- A spigot on a machine's roof that hands soldering fumes over to the building's extraction.
- Datum: centre of a 121 mm hole in the roof, on the roof's top face. The roof is 1.5 mm steel sheet, painted after all joining is done.
- From below, an inner duct end of 120 mm outside diameter rises through the hole to 28.5 mm above the datum. It must slide in freely.
- From above, the building's 125 mm duct is pushed over the outside and clamped.
- Height: stay below 150 mm, the top of the signal lamp on the same roof.
- Flow: 300 m³/h of warm air with traces of flux.
- The joint at the roof must be tight and take the tug of the duct.
- Quantity: 30 a year.

Both ducts fix the diameters closely. With 124 mm outside and a 1 mm wall, the bore is 122 mm. That leaves 1 mm all round the inner duct end. The building's duct needs room too: a rigid 125 mm duct is 125 to 125.5 mm inside. Paint brings the collar to about 124.2 mm, so the duct slides on with 0.8 to 1.3 mm to spare on the diameter. A collar of the full 125 mm would be about 125.2 mm with its paint, and the duct could jam. Air passes at 300 / 3600 / 0.0117 m² = 7 m/s, an ordinary duct speed.

The wall is thinner than the 1.5 mm roof sheet and would burn through first. At 1 mm it still welds well, with the heat kept on the roof sheet. DC01 rolls and welds easily.

A height of 110 mm gives the outer duct a long seat for its clamp, and stays 40 mm under the limit. About 80 mm of it stands above the inner duct's end.

For 30 a year, a strip is laser cut, rolled to a ring and seam welded; a spun or drawn collar would need tooling. It is welded to the roof and then powder coated, in grey where the roof is off-white.

The part in CadQuery (millimetres):

```python
"""Exhaust collar. Spigot for the 125 fume duct."""

import cadquery as cq

WALL = 1
DUCT_D = 125
EXHAUST_COLLAR = cq.Vector(DUCT_D - 1, DUCT_D - 1, 110)  # painted, it still enters the building's duct

result = (
    cq.Workplane("XY")
    .circle(EXHAUST_COLLAR.x / 2)
    .circle(EXHAUST_COLLAR.x / 2 - WALL)
    .extrude(EXHAUST_COLLAR.z)
)
```
